We need a light strip for the roof of a toy drone. White LEDs below it should show as one line along the spine.

The roof is 1.35 mm thick and curved lengthways. Its slot lies on the centre line from y −78.2 to −29.5 and narrows from 2.2 to 1.8 mm. Two plastic studs, 1.4 mm thick, hang from the roof at (3, −72.8) and (−3, −38), x and y in mm from the same datum. Their ends are melted into heads of 2.8 mm, whose level bearing faces lie 3.7 mm below the roof's outer face. The strip must not come loose under a finger, and no light may leak round it. One per drone, 100,000 a year.

Light has to pass, and a finger must not crack the piece, so it is moulded in polycarbonate.

The raised strip fills the slot with 0.08 mm of clearance all round and stands 0.1 mm proud of the roof. Under the roof it widens into a flange 3.8 mm across and 1.5 mm thick. That covers the slot's edges against stray light, and can't be pulled out through it. Its top follows the roof's curve.

Beside the flange are two round ears with 1.6 mm holes for the studs. The flange's underside slopes with the roof, but a melted head needs a level seat. So each ear reaches down to a flat face, 3.7 mm under the roof's skin. One ear lies on each side of the strip, which keeps it from tipping.

The part in build123d (millimetres):

```python
"""Centre lens."""

import functools
import math
from build123d import *

ROOF = [
    (-86, 29.0, 1.3, 28.9, 3.6, 28.7, 15.0, 24.0, 16.6, 23.6, 18.5, 22.4),
    (-78, 37.7, 1.5, 37.6, 6.0, 36.9, 15.2, 33.8, 16.8, 33.6, 19.5, 31.9),
    (-73, 40.5, 1.6, 40.4, 9.0, 39.7, 15.3, 38.0, 16.9, 38.4, 21.0, 36.5),
    (-66, 42.7, 1.7, 42.6, 12.0, 42.0, 15.6, 40.7, 17.4, 42.0, 23.0, 40.8),
    (-56, 44.4, 1.7, 44.3, 15.0, 43.8, 17.4, 42.9, 19.2, 44.2, 25.0, 43.6),
    (-45, 45.6, 1.7, 45.5, 16.8, 44.9, 19.4, 44.0, 21.4, 45.0, 26.3, 44.3),
    (-30, 46.7, 1.7, 46.6, 15.4, 45.4, 19.5, 44.0, 22.0, 44.1, 27.0, 43.2),
    (-18, 46.3, 1.7, 46.2, 13.6, 45.0, 17.9, 42.0, 21.0, 41.9, 27.0, 41.0),
    (-6, 44.9, 1.7, 44.85, 12.4, 43.8, 17.1, 39.8, 20.0, 39.7, 27.0, 38.4),
    (8, 43.0, 1.7, 42.95, 11.5, 42.0, 15.6, 38.5, 20.0, 37.9, 27.0, 36.2),
    (24, 40.1, 1.7, 40.05, 11.0, 39.4, 13.4, 37.6, 20.0, 36.0, 27.0, 33.7),
    (48, 34.0, 1.7, 33.95, 10.6, 33.8, 12.4, 33.0, 20.0, 32.0, 27.0, 30.0)]
SPINE_STEP = [(-86, 0.1), (-74, 0.25), (-60, 0.55), (-34, 0.7), (-16, 0.3), (48, 0.1)]  # y, and how far the spine stands proud
RIDGE_STEP, STEP_RUN = 0.55, 0.7
ROOF_BULGE = [0, 0.2, 0, 0.1, 0.12, 0.3]  # how far the roof bows up between one crease and the next, from the spine outward
ROOF_T = 1.35  # measured upright
EYE = [(17.5, -72.8, 0.3), (22.3, -67.2, 9), (24.5, -54.8, 0.4), (20.6, -51, 0.4), (17.2, -59, 14)]
EYE_SLOT = [(24.7, -53.7, 0.4), (25, -51.4, 0.4), (21.1, -47.6, 0.4), (20.8, -49.9, 0.4)]
EYE_STEP = (0.4, 3.4)
STRIPE = [(-1.1, -78.2, 0.8), (1.1, -78.2, 0.8), (0.9, -29.5, 0.7), (-0.9, -29.5, 0.7)]
GILLS = [(14.8, 16.9, -16.6), (13.9, 16.8, -11.2), (13.1, 16.5, -5.4), (12.4, 15.9, 0.6)]  # x, x, and y of the front edge
GILL_L, GILL_RAKE = 3.9, 0.7
VENT = [(2.7, 6.2, 0.4), (7.1, 10, 0.4), (7.3, 33, 0.4), (3.1, 34.6, 0.4)]
VENT_SUNK, SLATS, SLAT_RAKE = 0.2, range(4, 23, 6), 13  # grooves run aslant over the lens in each vent
FLANGE = {"centre": [(-1.9, -78.6, 0.5), (1.9, -78.6, 0.5), (1.9, -26, 0.5), (-1.9, -26, 0.5)],
          "eye": [(17.3, -73.1, 0.3), (22.9, -67.6, 5), (26.6, -43, 0.6), (21, -38.6, 1), (18.6, -50, 4), (15.8, -59, 6)],
          "tail": [(13.2, -17.8, 1), (17.15, -17, 0.5), (17.1, 7, 1), (8.8, 15, 2), (8.8, 35.8, 1), (2, 35.8, 1), (1.6, 4.6, 1), (9.5, 3, 2)]}
STUDS = {"centre": [(3, -72.8), (-3, -38)], "eye": [(18, -50)], "tail": [(9.6, 3.4), (9.4, 24)]}
FLANGE_T = 1.5
LENS_PROUD = 0.1
STUD_D = 1.4


def flipped(points, side=-1):
    return [(side * x, *rest) for x, *rest in points]


def shifted(points, dx, dy):
    return [(x + dx, y + dy, *rest) for x, y, *rest in points]


def outline(points, grow=0.0, z=0.0):
    """A closed wire through corners (x, y, radius), moved outward by grow."""
    spots = [Vector(p[0], p[1], z) for p in points]
    hand = math.copysign(1, sum(a.cross(b).Z for a, b in zip(spots, spots[1:] + spots[:1])))
    corners = []
    for k, (spot, point) in enumerate(zip(spots, points)):
        come, go = (spot - spots[k - 1]).normalized(), (spots[(k + 1) % len(spots)] - spot).normalized()
        if abs(bend := come.cross(go).Z) < 1e-9:
            continue
        tip = spot + Vector(come.Y + go.Y, -come.X - go.X) * (hand * grow / (1 + come.dot(go)))
        if len(point) < 3 or not point[2]:
            corners.append([tip])
            continue
        r, half = max(point[2] + grow * math.copysign(1, bend * hand), 0.2), math.acos(come.dot(go)) / 2
        corners.append([tip - come * r * math.tan(half), tip + (go - come).normalized() * r * (1 / math.cos(half) - 1), tip + go * r * math.tan(half)])
    edges = []
    for this, after in zip(corners, corners[1:] + corners[:1]):
        edges += [Edge.make_three_point_arc(*this)] if len(this) > 1 else []
        edges.append(Edge.make_line(this[-1], after[0]))
    return Wire(edges)


def prism(points, z0, z1, grow=0.0, draft=0.0, true_at=None, on=Plane.XY):
    """An outline raised from z0 to z1. It narrows toward z1 by the draft, and has its own size at z0 or at true_at."""
    if not draft:
        return on * Solid.extrude(Face(outline(points, grow, z0)), Vector(0, 0, z1 - z0))
    slope = math.copysign(1, z1 - z0) * math.tan(math.radians(draft))
    return on * Solid.make_loft([outline(points, grow - slope * (z - (z0 if true_at is None else true_at)), z) for z in (z0, z1)], True)


def post(x, y, z0, z1, d, draft=0.0, on=Plane.XY):
    """A pin or hole of diameter d at z0, which narrows toward z1 by the draft."""
    foot = Plane((x, y, z0), x_dir=(1, 0, 0), z_dir=(0, 0, z1 - z0))
    tall = abs(z1 - z0)
    return on * (Solid.make_cone(d / 2, d / 2 - tall * math.tan(math.radians(draft)), tall, foot) if draft else Solid.make_cylinder(d / 2, tall, foot))


def level(line, u):
    """The height at u of a line through points (u, z)."""
    (u0, z0), (u1, z1) = next(pair for pair in zip(line, line[1:]) if pair[1][0] >= u)
    return z0 + (z1 - z0) * (u - u0) / (u1 - u0)


def between(rows, at):
    """The row at this place, on curves that pass through the given rows and never overshoot them."""
    rates = [[(v - u) / (b[0] - a[0]) for u, v in zip(a, b)] for a, b in zip(rows, rows[1:])]
    slopes = [rates[0], *([2 * p * q / (p + q) if p * q > 0 else 0 for p, q in zip(a, b)] for a, b in zip(rates, rates[1:])), rates[-1]]
    k = min(sum(row[0] <= at for row in rows[1:]), len(rows) - 2)
    step = rows[k + 1][0] - rows[k][0]
    t = (at - rows[k][0]) / step
    return [(1 + 2 * t) * (1 - t) ** 2 * a + t * (1 - t) ** 2 * step * p + t * t * (3 - 2 * t) * b + t * t * (t - 1) * step * q
            for a, b, p, q in zip(rows[k], rows[k + 1], slopes[k], slopes[k + 1])]


def evenly(rows, count):
    return [between(rows, rows[0][0] + (rows[-1][0] - rows[0][0]) * k / (count - 1)) for k in range(count)]


def bow(a, b, rise):
    """A shallow curve from a to b that stands above its chord by rise."""
    return Edge.make_bezier(a, (a + b) / 2 + Vector(0, 0, 2 * rise), b)


def chain(*spots):
    return [Edge.make_line(a, b) for a, b in zip(spots, spots[1:])]


def roof_line(y):
    """The crown's z at y, and the creases (x, z) from the spine outward."""
    _, crown, *rails = between(ROOF, y)
    spine, ridge, *rest = zip(rails[::2], rails[1::2])
    return crown, [spine, (spine[0] + STEP_RUN, spine[1] - between(SPINE_STEP, y)[1]), ridge, (ridge[0] + STEP_RUN, ridge[1] - RIDGE_STEP), *rest]


@functools.cache
def roof_body():
    sections = []
    for y, *_ in evenly(ROOF, 24):
        crown, creases = roof_line(y)
        left = [Vector(x, y, z) for x, z in creases]
        skirt = [left[-1], Vector(38, y, left[-1].Z - 38 + left[-1].X), Vector(38, y, -5)]
        right, far = ([Vector(-p.X, y, p.Z) for p in half[::-1]] for half in (left, skirt))
        sections.append(Wire([bow(right[-1], left[0], crown - left[0].Z), *map(bow, left, left[1:], ROOF_BULGE), *chain(*skirt, *far), *map(bow, right, right[1:], ROOF_BULGE[::-1])]))
    return Solid.make_loft(sections)


def roof(drop=0.0):
    """All that lies under the canopy's top, lowered by drop."""
    return Pos(0, 0, -drop) * roof_body()


def roof_z(x, y):
    crown, creases = roof_line(y)
    return level([(0, crown), *creases], abs(x))


def windows(kind, side=1):
    """The openings that one lens fills."""
    shapes = {"centre": [STRIPE],
              "eye": [EYE, *(shifted(EYE_SLOT, EYE_STEP[0] * k, EYE_STEP[1] * k) for k in range(3))],
              "tail": [VENT, *([(x, y, 0.5), (far, y + GILL_RAKE, 0.5), (far - 0.2, y + GILL_RAKE + GILL_L, 0.5), (x - 0.3, y + GILL_L, 0.5)] for x, far, y in GILLS)]}[kind]
    return [flipped(shape, side) for shape in shapes]


def studs(kind, side=1):
    """Where a lens is staked: x, y and the level of the pad that the head bears on."""
    return [(side * x, y, round(roof_z(x, y) - ROOF_T - FLANGE_T - 0.8, 1)) for x, y in STUDS[kind]]


kind = "centre"
side = 1

ceiling = ROOF_T + 0.03
with BuildPart() as lens:
    add(prism(flipped(FLANGE[kind], side), 25, 50))
    add([post(x, y, 25, 50, STUD_D + 2.7) for x, y, z in studs(kind, side)])
    add(roof(ceiling), mode=Mode.INTERSECT)
    add([prism(w, 30, 50, -0.08) & roof(-LENS_PROUD) for w in windows(kind, side)])
    if kind == "tail":
        add(prism(flipped(VENT, side), 30, 50) - roof(VENT_SUNK), mode=Mode.SUBTRACT)
        add([prism(flipped([(8, y), (2, y + SLAT_RAKE), (2, y + SLAT_RAKE + 1.6), (8, y + 1.6)], side), 30, 50) - roof(VENT_SUNK + 0.35) for y in SLATS], mode=Mode.SUBTRACT)
    add(roof(ceiling + FLANGE_T), mode=Mode.SUBTRACT)
    add([post(x, y, z, 50, STUD_D + 2.5) & roof(ceiling + FLANGE_T / 2) for x, y, z in studs(kind, side)])
    add([post(x, y, 25, 50, STUD_D + 0.2) for x, y, z in studs(kind, side)], mode=Mode.SUBTRACT)

result = lens.part
```
